This cover encloses a motor between a housing and an end cap, 111 mm apart. Zero is the housing's face.

Its outline matches both: 96 high, 94 wide, 100 over a ribbed band 26 high on each side. The motor is 86 mm square, from 15 to 91 mm. Four M4 screws, 120 long, run from end cap to housing on 84 × 86.

On top, centred at 77 mm, stands a cable box 50 long and 44 wide. Four M2.5 screws on 41 × 35 hold it and reach 4 mm below the cover's surface. Wires drop from the box to plugs behind the motor.

At 7 mm, and 12.5 to one side, a coupling's clamp screw should be reachable from above with a 3 mm hex key. A soft plug will close that opening.

The cover carries no thrust. It sees dust and oil mist. Quantity: 800 a year.

One section over the full length calls for a hollow 6063-T6 extrusion, with only the top openings milled. The screw ports, 4.8 mm across, are extruded in the solid corners, so nobody drills 111 mm deep.

Side walls are 2.5 mm and the top 2.2. A 42 mm wide pad thickens the top to 4.2 mm, enough thread for the M2.5 screws, and still clears the motor by 0.8. The same pad lies below.

The wire window is 29 across and 34 long, centred at 83 mm. It stays under the box and reaches 9 mm past the motor's back, where the plugs are.

The service slot is 32 × 11 at 9.5 mm. It leaves 2.3 mm round the clamp screw's line, while the corners of a 3 mm key need 1.7. A 30 × 11 slot would leave 1.6 mm, which falls short by 0.1 mm, and the key would have to tilt. The soft plug's designer is asked to lengthen the plug by 2 mm, to fit 32 × 11.

The part in FreeCAD (millimetres):

```python
"""Motor cover. Z = 0 is the housing's face and Z runs toward the end cap; Y is up, from the middle of the height."""

import FreeCAD as App
import Part
from FreeCAD import Vector

WIDTH, HEIGHT, SHOULDER_WIDTH, CORNER = 100, 96, 94, 1.5
BAND, SLOPE_END = 26, 60
RIB_COUNT, RIB_DEPTH = 10, 0.3
COVER_BOLTS = (84, 86)
COVER_L = 111
COVER_SIDE, COVER_TOP, COVER_PAD, PAD_W, PAD_FOOT_W, COVER_CORNER = 2.5, 2.2, 4.2, 42, 46, 11.8
COVER_PORT_D = 4.8  # ISO 273 coarse for the long M4 screws, as extruded
ACCESS_Z = 9.5
ACCESS_SLOT = (32, 11)
WINDOW, WINDOW_R, WINDOW_Z = (29, 34), 4, 83  # under the cable box
BOX_Z = 77
BOX_SCREWS = (41, 35)


def corners(span):
    """The four places of a rectangular pattern."""
    return [(i * span[0] / 2, j * span[1] / 2) for i, j in ((1, 1), (-1, 1), (-1, -1), (1, -1))]


def all_round(quarter):
    """A closed outline from its first quadrant, symmetric about both axes."""
    half = quarter + [(-x, y) for x, y in reversed(quarter)]
    return half + [(-x, -y) for x, y in half]


def body_outline():
    """Flat top and underside; each side rises to a finely ribbed band."""
    ribs = [(WIDTH / 2 - RIB_DEPTH * (k % 2), k * BAND / 2 / RIB_COUNT) for k in range(RIB_COUNT)]
    side, top = SHOULDER_WIDTH / 2, HEIGHT / 2
    return list(dict.fromkeys(all_round(ribs + [(WIDTH / 2, BAND / 2), (side, SLOPE_END / 2), (side, top - CORNER), (side - CORNER, top)])))


def cover_hollow():
    """Inside of the motor cover: solid corners for the long screws, and a thick pad above and below."""
    side, top, pad = SHOULDER_WIDTH / 2 - COVER_SIDE, HEIGHT / 2 - COVER_TOP, HEIGHT / 2 - COVER_PAD
    band = [(WIDTH / 2 - COVER_SIDE, BAND / 2), (side, SLOPE_END / 2)]
    return all_round(band + [(side, top - COVER_CORNER), (side - COVER_CORNER, top), (PAD_FOOT_W / 2, top), (PAD_W / 2, pad)])


def prism(points, length):
    """A closed outline in XY, extruded along Z."""
    wire = Part.makePolygon([Vector(x, y, 0) for x, y in points + points[:1]])
    return Part.Face(wire).extrude(Vector(0, 0, length))


cover = prism(body_outline(), COVER_L).cut(prism(cover_hollow(), COVER_L))
cuts = [Part.makeCylinder(COVER_PORT_D / 2, COVER_L, Vector(x, y, 0)) for x, y in corners(COVER_BOLTS)]

# Openings in the top, cut through the pad and just into the hollow
top = HEIGHT / 2
depth = COVER_PAD + 1

r = ACCESS_SLOT[1] / 2
end = ACCESS_SLOT[0] / 2
c = end - r
low, high = ACCESS_Z - r, ACCESS_Z + r
slot = Part.Wire([
    Part.LineSegment(Vector(-c, top, high), Vector(c, top, high)).toShape(),
    Part.Arc(Vector(c, top, high), Vector(end, top, ACCESS_Z), Vector(c, top, low)).toShape(),
    Part.LineSegment(Vector(c, top, low), Vector(-c, top, low)).toShape(),
    Part.Arc(Vector(-c, top, low), Vector(-end, top, ACCESS_Z), Vector(-c, top, high)).toShape(),
])
cuts.append(Part.Face(slot).extrude(Vector(0, -depth, 0)))

window = Part.makeBox(WINDOW[0], depth, WINDOW[1], Vector(-WINDOW[0] / 2, top - depth, WINDOW_Z - WINDOW[1] / 2))
cuts.append(window.makeFillet(WINDOW_R, [e for e in window.Edges if e.BoundBox.YLength > depth / 2]))

for z, x in corners(BOX_SCREWS):
    # M2.5 for the cable box
    cuts.append(Part.makeCylinder(2.5 / 2, depth, Vector(x, top, BOX_Z + z), Vector(0, -1, 0)))

result = cover.cut(cuts)
Part.show(result)
```
